Please design the bottom tray of a countertop popcorn machine. It joins four posts and four feet and hides the edge of the deck.

Datum: middle of the tray's underside; x right, y rear, mm.
- Posts, 20 square overall, stand on the floor with outer faces at x ±248 and y ±223. M5 screws come from below at (±243, ±218).
- Rubber feet: M5 at (±225, ±170).
- The deck's top is 67 up. Its rear apron lies against the tray's rear wall at y = 224, with M4 nuts at x ±120, 48 up.
- A drop panel turns just inside the rear wall: axis at y = 219.8, 77.5 up, knuckle 9.4 across.

The cart top is 560 x 510. The machine weighs about 34 kg. Expect salt, oil and detergent; the colour is red. We need 1,500 a year.

The tray has to locate posts, feet and deck and look clean from outside. I fold it from 1 mm DC01 steel, laser-cut, and powder-coat it red against salt and detergent; at 1,500 a year that needs no die.

The outside is 500 x 450 mm. The walls stand 1 mm off the posts, and the inside bends, of 1 mm radius, start where the posts' faces end, so the posts sit on flat sheet.

The walls are 74 mm high, 7 mm above the deck, so they cover its edge. At the rear, the wall's upper inside edge is 5.5 mm from the panel's axis and the knuckle's radius is 4.7 mm, which leaves 0.8 mm.

Front and rear walls run the full 500 mm and cover the ends of the side walls. A 0.25 mm gap at each corner lets the brake close them without welding. Holes are 5.5 mm for the M5 screws and 4.5 mm for the M4.

CAD program (FreeCAD, mm):

```python
"""Base."""

import math

import FreeCAD as App
import Part
from FreeCAD import Vector

SHEET = 1
BASE_W, BASE_D, BASE_H = 500, 450, 74
FOOT_H = 12
FOOT_INSET = (25, 55)
PORT = 5
OUT_X, OUT_Y = BASE_W / 2 - 2 * SHEET, BASE_D / 2 - 2 * SHEET  # outer faces of the posts
DECK_SCREW_X, DECK_SCREW_Z = 120, 60
CLEAR = {3: 3.4, 4: 4.5, 5: 5.5, 6: 6.6}
SIDES = (-1, 1)


def fold(out, length, width, angle):
    """A bend up from the sheet's edge and its flange, drawn in section."""
    lift = 2 * SHEET
    mid = math.sqrt(0.5)
    y = -length / 2
    outer_start, outer_end = Vector(out, y, 0), Vector(out + lift, y, lift)
    inner_start, inner_end = Vector(out + SHEET, y, lift), Vector(out, y, SHEET)
    outer_mid = Vector(out + lift * mid, y, lift - lift * mid)
    inner_mid = Vector(out + SHEET * mid, y, lift - SHEET * mid)
    section = Part.Wire([
        Part.Arc(outer_start, outer_mid, outer_end).toShape(),
        Part.LineSegment(outer_end, inner_start).toShape(),
        Part.Arc(inner_start, inner_mid, inner_end).toShape(),
        Part.LineSegment(inner_end, outer_start).toShape(),
    ])
    bend = Part.Face(section).extrude(Vector(0, length, 0))
    flange = Part.makeBox(SHEET, width, BASE_H - lift, Vector(out + SHEET, -width / 2, lift))
    return bend.fuse(flange).rotated(Vector(0, 0, 0), Vector(0, 0, 1), angle)


base = Part.makeBox(2 * OUT_X, 2 * OUT_Y, SHEET, Vector(-OUT_X, -OUT_Y, 0))
holes = [
    Part.makeCylinder(CLEAR[5] / 2, SHEET, Vector(sx * x, sy * y, 0))
    for x, y in (
        (OUT_X - PORT, OUT_Y - PORT),
        (BASE_W / 2 - FOOT_INSET[0], BASE_D / 2 - FOOT_INSET[1]),
    )
    for sx in SIDES
    for sy in SIDES
]
base = base.cut(holes)

rear, front = [fold(OUT_Y, 2 * OUT_X, BASE_W, angle) for angle in (90, -90)]
right, left = [fold(OUT_X, 2 * OUT_Y, 2 * OUT_Y + 1.5, angle) for angle in (0, 180)]
base = base.multiFuse([rear, front, right, left])

deck_screws = [
    Part.makeCylinder(
        CLEAR[4] / 2,
        2 * SHEET,
        Vector(s * DECK_SCREW_X, BASE_D / 2, DECK_SCREW_Z - FOOT_H),
        Vector(0, -1, 0),
    )
    for s in SIDES
]

result = base.cut(deck_screws).removeSplitter()
Part.show(result)
```
